Please design the member that carries the pad of a flat weight bench and spans its two legs. Measure from the middle of its length.

- The legs' flanges, 142 mm long and 75 mm wide, bear on its underside, centred at ±476 mm.
- M12 bolts drop in from above at ±421 and ±531 mm, on the centre line. Round each goes a loose 20 mm square sleeve with 4 mm corners, which must pass the top, stand on the inside of the bottom and not turn. Sleeves are cut to suit your depth.
- The pad, 1,214 mm long, lies on top. Tabs 40 mm wide join the sides at 0 and ±452 mm.
- Both ends are closed by others and must stay under the pad.

The worst load is 4,450 N at the middle. Keep the stress there under half of yield. It is used indoors. We need 4,000 a year.

The load at mid-span gives 4,450 x 952 / 4 = 1.06 million N mm. A stock steel tube, 75 wide, 50 deep and 3 thick, has a section modulus of about 11,350 mm3, so it sees 93 MPa against a yield of 235. A 2 mm wall would see more than half of yield.

Laid flat, the tube matches the 75 mm flanges and gives the pad a broad seat. Its length of 1,208 mm leaves both ends 3 mm inside the pad.

The bottom wall has 13 mm round holes for the M12 bolts. The top wall has 20.5 mm square holes with 4 mm corners: the sleeves drop through with 0.5 mm to spare but cannot turn. All holes lie on the centre line, well away from the tube's corner radii. The tube is cut square from stock, drilled through and then milled square from the top, and powder coated once the tabs are on.

CAD program (CadQuery, mm):

```python
"""Beam. Z runs along it from the middle of its length; its top faces +X."""

import cadquery as cq

TUBE, TUBE_FLAT, WALL, TUBE_R = 75, 50, 3, 4
BEAM_L = 1208
POST_PITCH = 952
BOLT_PITCH = 110
BOLT_HOLE = 13
SLEEVE_HOLE = 20.5
SIDES = (-1, 1)
BOLT_PAIR = [side * BOLT_PITCH / 2 for side in SIDES]
BEAM_BOLTS = [side * POST_PITCH / 2 + step for side in SIDES for step in BOLT_PAIR]


def tube(w, h, length):
    outer = cq.Workplane("XY").box(w, h, length).edges("|Z").fillet(TUBE_R)
    inner = (
        cq.Workplane("XY")
        .box(w - 2 * WALL, h - 2 * WALL, length)
        .edges("|Z")
        .fillet(TUBE_R - WALL)
    )
    return outer.cut(inner)


depth = TUBE_FLAT
length = BEAM_L
bolts = [(0, z) for z in BEAM_BOLTS]

bolt_holes = cq.Workplane("YZ").pushPoints(bolts).circle(BOLT_HOLE / 2).extrude(-depth)
sleeve_holes = (
    cq.Workplane("YZ")
    .pushPoints(bolts)
    .rect(SLEEVE_HOLE, SLEEVE_HOLE)
    .extrude(depth)
    .edges("|X")
    .fillet(TUBE_R)
)

result = tube(depth, TUBE, length).cut(bolt_holes).cut(sleeve_holes)
```
